The front wall of a wafer stocker, with its shelves, doors and 20 lots of 15 kg, arrives as one frame and is set down on the base; this is the frame's lowest member. It runs 3240 mm between two corner posts in a wall 30 mm thick, lies flat on a base ring with M6 threads at ±400 and ±860 mm from the middle, 15 mm behind the outer face, and carries posts 30 mm wide at ±305, ±707 and ±985 mm, with panels and door sills close above it. Two cabinets of up to 40 kg hang behind it on M5 screws at ±1140 and ±1480 mm, at half its height. An earthquake is allowed for as 3 kN sideways on the wall; 30 stockers a year go to cleanrooms.

This rail is where the finished wall is screwed to the base, with panels so close above that no screw head may stand proud. It lies on the ring along its whole length, so it hardly bends. Its section follows the wall: S235 tube, 30 × 30 × 2 mm, sawn to 3240 mm and welded to the posts.

At ±400 and ±860 mm, which are clear of every post, an 11 mm hole in the upper wall lets in the head of an M6 screw. The head bears on the lower wall around a 6.6 mm hole. It stays inside the tube, a short screw is enough, and tightening it can't crush the section.

If the four screws take the earthquake in bearing, each gets 750 N, and 750 / (6 × 2) = 63 MPa on the hole's edge.

The cabinets' four M5 threads are in the rear wall, 15 mm up, with 2.5 pitches each. Powder coat covers the frame after welding, except for these threads and the seats of the four M6 screws: they stay bare, because the cabinets and the wall are earthed through them.

CAD program (build123d, mm):

```python
"""Front bottom rail."""

from build123d import *

X, Y, Z = Vector(1, 0, 0), Vector(0, 1, 0), Vector(0, 0, 1)
CUT = Mode.SUBTRACT
ON_BASE = (Align.CENTER, Align.CENTER, Align.MIN)
LENGTH = 3340
CORNER = 50
BAR = 30
LONG_SPAN = LENGTH - 2 * CORNER
BAR_TUBE = (BAR, BAR, 2)
CLEAR = {3: 3.4, 4: 4.5, 5: 5.5, 6: 6.6, 8: 9, 10: 11}


def both(*places):
    return sorted({side * place for place in places for side in (-1, 1)})


def bays(posts, span, width=BAR):
    edges = [-span / 2, *(post + side * width / 2 for post in posts for side in (-1, 1)), span / 2]
    return list(zip(edges[::2], edges[1::2]))


def middle(span):
    return (span[0] + span[1]) / 2


def grid(xs, ys, zs):
    return [(x, y, z) for x in xs for y in ys for z in zs]


PORT_POST_X, STRIP_POST_X, DOOR_POST_X = 305, 707, 985
FRONT_POSTS = both(PORT_POST_X, STRIP_POST_X, DOOR_POST_X)
FRONT_BAYS = bays(FRONT_POSTS, LONG_SPAN)
PORT_BAY, MID_BAY, STRIP_BAY, SIDE_BAY = FRONT_BAYS[3:]
LONG_TIES = both(400, 860)
CABINET_SCREWS = both(170)


def boss(diameter, places, along, length, mode=Mode.ADD):
    with Locations(*(Plane(place, z_dir=along) for place in places)):
        Cylinder(diameter / 2, length, align=ON_BASE, mode=mode)


def drill(diameter, places, along, depth):
    boss(diameter, places, along, depth, CUT)


def prism(plane, outline, length, radius=0, mode=Mode.ADD):
    with BuildSketch(plane) as face:
        Polygon(*outline, align=None)
        if radius:
            fillet(face.vertices(), radius)
    extrude(face.sketch, length, dir=plane.z_dir, mode=mode)


def tube(plane, width, depth, wall, length):
    with BuildSketch(plane) as face:
        RectangleRounded(width, depth, wall)
        Rectangle(width - 2 * wall, depth - 2 * wall, mode=CUT)
    extrude(face.sketch, length)


def lying(section, length, mitred=False):
    """A tube along x that lies on z = 0 with its outer face at y = 0."""
    height, depth, wall = section
    tube(Plane((-length / 2, depth / 2, height / 2), x_dir=Y, z_dir=X), depth, height, wall, length)
    for side in (-1, 1) if mitred else ():
        end = side * length / 2
        prism(Plane.XY, [(end + side, -1), (end + side, depth + 1), (end - side * (depth + 1), depth + 1)], height, mode=CUT)


def sunk_holes(places, along, width, wall, thread=6):
    """For screws whose heads pass the near wall of a tube and bear on the far one."""
    drill(11, places, along, wall)
    drill(CLEAR[thread], places, along, width)


def wall_plate(length, ties):
    """The tube, with the holes for the screws that hold the wall to the base."""
    lying(BAR_TUBE, length)
    sunk_holes(grid(ties, [BAR / 2], [BAR]), -Z, BAR, BAR_TUBE[2])


def back_holes(thread, xs, zs):
    drill(thread, grid(xs, [BAR], zs), -Y, BAR_TUBE[2])


with BuildPart() as piece:
    wall_plate(LONG_SPAN, LONG_TIES)
    back_holes(5, both(*(middle(SIDE_BAY) + x for x in CABINET_SCREWS)), [BAR / 2])

result = piece.part
```
